Two arms that lift a heavy film roll slide along this shaft and turn with it. All places are measured from its middle, alike on both sides. Bronze bushes of 80 mm bore carry it from 900 to 950 mm. A lift lever, 100 mm in bore, sits from 835 to 895 mm. The arm's hub, also 100 mm in bore and 210 mm long, slides between 295 and 835 mm. Lever and hub are driven by the same two opposite keys, 28 × 16 × 600 mm with square ends. Up to 4.8 kNm passes from lever to arm. The arms hold the roll, of up to 900 kg, 700 mm from the shaft's axis and clamp it between them with up to 6 kN. The arms' clamping screws push each lever along the shaft with up to 6 kN; an M12 screw in the lever, at 865 mm and square to the keys, may be used against that. Sixty are made a year.

The hubs need one straight guide, so the shaft keeps 99.94 mm over almost its whole length and steps down to 79.94 mm journals only at the ends. The shoulders stand 0.2 mm short of the bushes and locate the shaft endways. It is 1,900 mm long.

Two opposite key seats on each side carry the torque as a couple, which leaves the hubs free to slide. They are 10 mm deep and run out at the shoulder. Even if only the 80 mm core between their floors is counted, 4.8 kNm gives 48 MPa in shear. Bending loads it more. Clamping the roll with 6 kN at 700 mm gives 4.2 kNm. Half the roll's weight, 4.4 kN, gives at most 2.8 kNm, taken at the hub's innermost end, 630 mm from the middle of the bush. Simply added, these 7 kNm give 139 MPa in the same core, and 162 MPa together with the shear. Plain C45 yields at 275 MPa or more, so it is strong enough.

A round spot, 12.2 mm wide and 6 mm deep, takes the tip of each lever's screw. It holds the 6 kN by its edge, where a screw pressed on a smooth shaft would have to rely on friction.

The shaft is turned between centres, then ground and hard-chromed where the hubs slide, against wear and rust.

CAD program (build123d, mm):

```python
"""Swing shaft."""

import math
from build123d import *

def polar(r, angle, about=(0, 0)):
    return (about[0] + r * math.cos(math.radians(angle)), about[1] + r * math.sin(math.radians(angle)))


sides = (-1, 1)
play = 0.06
end_play = 0.2
seat_fit = 0.02  # a bearing's outer ring in its N7 seat, a key in its P9 seat
key_sizes = {18: (6, 6, 3.5, 2.8), 30: (8, 7, 4, 3.3), 35: (10, 8, 5, 3.3), 38: (10, 8, 5, 3.3), 45: (14, 9, 5.5, 3.8),
             50: (14, 9, 5.5, 3.8), 100: (28, 16, 10, 6.4)}  # DIN 6885: width, height, depth in shaft, depth in hub
block_x = 900
block_w = 50
swing_d = 100
swing_journal = 80
feather_x, feather_length, feather_turns = 595, 600, (0, 180)  # opposite keys carry an arm as a couple, so that its bore runs free
feather_seat = feather_length + key_sizes[swing_d][0]
lever_x = 835
lever_t = 60
dog_d = 12
dog_depth = 6
dog_turn = -90


def radial(r, z, angle=90):
    """At radius r from a piece's axis, with z outward."""
    return Location(Plane((*polar(r, angle), z), x_dir=(0, 0, 1), z_dir=(*polar(1, angle), 0)))


standing = (Align.CENTER, Align.CENTER, Align.MIN)


def outline(*corners):
    """A polygon of corners (u, v) or (u, v, radius)."""
    with BuildSketch() as sketch:
        Polygon(*[c[:2] for c in corners], align=None)
        for u, v, r in [c for c in corners if len(c) == 3]:
            fillet(sketch.vertices().sort_by_distance((u, v, 0))[0], r)
    return sketch.sketch


def turned(start, *steps, bore=0, edge=0.5, lead=0):
    """The half section of a round piece along z: steps (diameter, up to z) from start; the bore is a diameter or such steps.
    edge and lead are the chamfers at both ends of the outside and of the bore."""
    def stairs(rows, cut):
        points = [p for (d, z1), z0 in zip(rows, [start] + [z for _, z in rows]) for p in ((d / 2, z0), (d / 2, z1))]
        (r0, z0), (r1, z1) = points[0], points[-1]
        return [(r0 - cut, z0), (r0, z0 + abs(cut)), *points[1:-1], (r1, z1 - abs(cut)), (r1 - cut, z1)] if cut else points
    return Plane.XZ * outline(*stairs(steps, edge), *stairs(bore if isinstance(bore, list) else [(bore, steps[-1][1])], -lead)[::-1])


def boss(spots, d, z0, z1, plane=Plane.XY, mode=Mode.ADD):
    with Locations(*[plane.location * Pos(u, v, min(z0, z1)) for u, v in spots]):
        Cylinder(d / 2, abs(z1 - z0), align=standing, mode=mode)


def drill(spots, d, z0, z1, plane=Plane.XY):
    boss(spots, d, z0, z1, plane, Mode.SUBTRACT)


def cross_hole(d, r0, r1, z, angle=90):
    drill(centre, d, r0, r1, Plane(radial(0, z, angle)))


def key_outline(d, z, length, tight=seat_fit):
    width, _, depth, _ = key_sizes[d]
    with BuildSketch(Plane(radial(d / 2 - depth, z, 0))) as sketch:
        SlotOverall(length, width - tight)
    return sketch.sketch


def keyseat(d, z, length, turn=0):
    extrude(Rot(0, 0, turn) * key_outline(d, z, length), key_sizes[d][1], mode=Mode.SUBTRACT)


centre = [(0, 0)]

shoulder, end = block_x - end_play, block_x + block_w
with BuildPart() as part:
    revolve(turned(-end, (swing_journal - play, -shoulder), (swing_d - play, shoulder), (swing_journal - play, end), edge=2), Axis.Z)
    for side in sides:
        for turn in feather_turns:
            keyseat(swing_d, side * feather_x, feather_seat, turn)
        cross_hole(dog_d + end_play, swing_d / 2 - dog_depth, swing_d, side * (lever_x + lever_t / 2), dog_turn)

result = part.part
```
